This part holds an access ladder off the leg of a travelling gantry. It spans from a 70 × 60 mm foot plate, 6 mm thick and fixed to the leg's wall, to the near face of a ladder stile made of 40 mm square tube, which stands 310 mm from that wall. Six of them carry the ladder, its cage and one fitter with tools, 2.15 kN in all, but any two at one height must be able to take the whole load; we build 20 ladders a year, so 120 pieces.

The gap left between foot plate and stile is 310 − 6 = 304 mm, so this is a short cantilever. I saw it square from 40 × 40 × 2.5 tube in S235. It is as wide as the stile, and it leaves a margin for a weld all round on the foot plate.

If two brackets take everything, each carries 1.1 kN at the stile's axis, 324 mm from the foot plate. That is 0.36 kN m on a section modulus of about 4,100 mm³, or 87 MPa, well under the steel's 235.

Both ends are closed by welding, so the last weld would have to be made against trapped, heated air. A 6.5 mm vent, 40 mm from the foot end, lets it out. It goes through one side wall at mid-height, where the ladder's weight causes almost no bending stress.

CAD program (FreeCAD, mm):

```python
"""Ladder bracket, drawn upright: z runs from the foot plate's outer face to the stile, and x lies level along the leg's wall."""

import FreeCAD as App
import Part
from FreeCAD import Vector

SPAN = 8900
LEG_W = 440
TUBE, TUBE_WALL = 40, 2.5
POST_FOOT_T = 6
LADDER_X = 5000
VENT_D = 6.5
X = Vector(1, 0, 0)


def rounded_bar(w, h, radius, length):
    bar = Part.makeBox(w, h, length, Vector(-w / 2, -h / 2, 0))
    corners = [e for e in bar.Edges if e.BoundBox.ZLength > length / 2]
    return bar.makeFillet(radius, corners)


def box_section(w, h, wall, length):
    """Cold-formed hollow section along z."""
    outer = rounded_bar(w, h, 2 * wall, length)
    inner = rounded_bar(w - 2 * wall, h - 2 * wall, wall, length)
    return outer.cut(inner)


length = LADDER_X - TUBE / 2 - (SPAN + LEG_W) / 2 - POST_FOOT_T

tube = box_section(TUBE, TUBE, TUBE_WALL, length)
vent = Part.makeCylinder(VENT_D / 2, TUBE, Vector(0, 0, TUBE), X)

result = tube.cut(vent)
Part.show(result)
```
